This part ends a hydraulic cylinder's rod and pushes the levers of a log grapple's clamp. It turns on a 25 mm pin in a bronze bush, 28 mm outside and 30 mm long, with a 4 mm grease hole through its wall at mid-length. The levers stand 37 mm apart, with a 2 mm shim inside each. The rod's shoulder seats 58 mm from the pin's axis, and its M20 x 1.5 stud is 24 mm long. The push is 39.2 kN and the pull 27 kN, while the levers swing through roughly 87° relative to the rod. The joint works in mud and has to be greased by hand gun; 200 a year are required.

A ball with a neck can be turned in one piece from C45 bar. The ball has a radius of 27 mm, which leaves 13 mm of steel round the bush in the middle. Two flats are milled 32 mm apart, 1 mm less than the room between the shims. The bush then sees 39,200 / (25 × 30) = 52 MPa.

The neck is 30 mm across, so 5 mm of wall surrounds the M20 thread. Its end face lies 58 mm from the pin's axis and takes the push directly from the rod's shoulder. The thread is 27 mm deep, so the 24 mm stud can't bottom before the shoulder seats. The drilling ends about 7.6 mm short of the bush's seat.

An M8 x 1 nipple hole enters at right angles to both rod and pin and leads grease to the bush, whose grease hole has to face it when the bush is pressed in.

The part in OpenSCAD (millimetres):

```openscad
// Rod eye.

$fn = 96;

BUSH_D = 28;
NIPPLE_D = 8;
NIPPLE_PITCH = 1;
NIPPLE_TAP_L = 8;
NIPPLE_DRILL = NIPPLE_D - NIPPLE_PITCH;
FINE_PITCH = 1.5;
EYE_STUD_D = 20;
EYE_R = 27;
EYE_W = 32;
NECK_D = 30;
NECK_END = 58;
EYE_TAP_L = 27;
EYE_DRILL_L = 33;
NECK_CHAMFER = 0.5;
eps = 0.01;

// The room that a drill with its point, and then a tap, leave below z = 0.
module drilled(d, depth, tap_d, tap_l) {
    rotate_extrude()
        polygon([
            [0, -depth - d / 2 / tan(70)],
            [d / 2, -depth],
            [d / 2, -tap_l],
            [tap_d / 2, -tap_l],
            [tap_d / 2, eps],
            [0, eps]
        ]);
}

module neck() {
    rotate_extrude()
        polygon([
            [0, -NECK_END],
            [NECK_D / 2 - NECK_CHAMFER, -NECK_END],
            [NECK_D / 2, -NECK_END + NECK_CHAMFER],
            [NECK_D / 2, 0],
            [0, 0]
        ]);
}

module eye() {
    difference() {
        intersection() {
            union() {
                sphere(EYE_R);
                neck();
            }
            cube([EYE_W, 3 * EYE_R, 3 * NECK_END], center = true);
        }

        // bush
        rotate([0, 90, 0])
            cylinder(d = BUSH_D, h = EYE_W + 2, center = true);

        // stud socket
        translate([0, 0, -NECK_END])
            rotate([180, 0, 0])
                drilled(EYE_STUD_D - FINE_PITCH, EYE_DRILL_L, EYE_STUD_D, EYE_TAP_L);

        // grease nipple
        translate([0, -EYE_R, 0])
            rotate([-90, 0, 0]) {
                cylinder(d = NIPPLE_DRILL, h = EYE_R);
                translate([0, 0, -eps])
                    cylinder(d = NIPPLE_D, h = NIPPLE_TAP_L + eps);
            }
    }
}

eye();
```
